Eight guide rollers in a stacker's mast each need a fixed journal on a steel plate at least 15 mm thick with a 25 mm hole. The roller's standing ring has a 35 mm bore, is 27 mm wide and begins 7.5 mm off the plate, with a 1 mm shim of 45 mm outside diameter behind it to set the side play; its tread is 30 mm wide from the same face, and a plastic thrust pad fills the bore's outer 5 mm. Each roller presses square to its axis with up to 19 kN, slowly and many times a day, and at 2,400 a year the journals must stand true to the plate.

The force acts at the tread's middle, 22.5 mm off the plate, so this is a short, thick cantilever. At the shoulder 16 mm of lever are left: 19 kN x 16 mm over a 35 mm round is about 72 MPa, which S355 bears well. S355 also welds to the plate without preheating, which a harder shaft steel would not.

A tail of 24.8 mm, 10 mm long, drops into the hole and places the stub. It ends inside the plate, so nothing stands out behind. A collar of 48 mm lies flat on the plate, keeps the journal square and gives the weld a long way round. At 6.5 mm high it leaves exactly the shim's 1 mm below the roller.

The journal is 35.01 mm, a light press in the ring, which stands still. It ends 0.5 mm short of the thrust pad, so the pad seats on the ring. All of it is turned from bar, with chamfers to start the ring and the tail.

CAD program (FreeCAD, mm):

```python
"""Roller stub. The shim behind the roller sets the thrust pad's play."""

import FreeCAD as App
import Part
from FreeCAD import Vector

ROLLER_SHIM = 1
ROLLER_SEAT = 27
ROLLER_OUT = 7.5
PAD_SPIGOT = 5


def profile(*corners):
    """Half the section of a round piece as (radius, z); a corner's third number chamfers it."""
    points = []
    for before, here, after in zip(corners[-1:] + corners[:-1], corners, corners[1:] + corners[:1]):
        p = Vector(here[0], 0, here[1])
        if here[2:]:
            points += [p + (Vector(q[0], 0, q[1]) - p).normalize() * here[2] for q in (before, after)]
        else:
            points.append(p)
    return Part.Face(Part.makePolygon(points + points[:1]))


ROLLER_GRIP = ROLLER_SEAT - PAD_SPIGOT - 0.5  # how far the stub enters the roller

shoulder, end = ROLLER_OUT - ROLLER_SHIM, ROLLER_OUT + ROLLER_GRIP
section = profile((0, -10), (12.4, -10, 1), (12.4, 0), (24, 0), (24, shoulder, 1), (17.505, shoulder), (17.505, end, 1), (0, end))

result = section.revolve(Vector(0, 0, 0), Vector(0, 0, 1), 360)
Part.show(result)
```
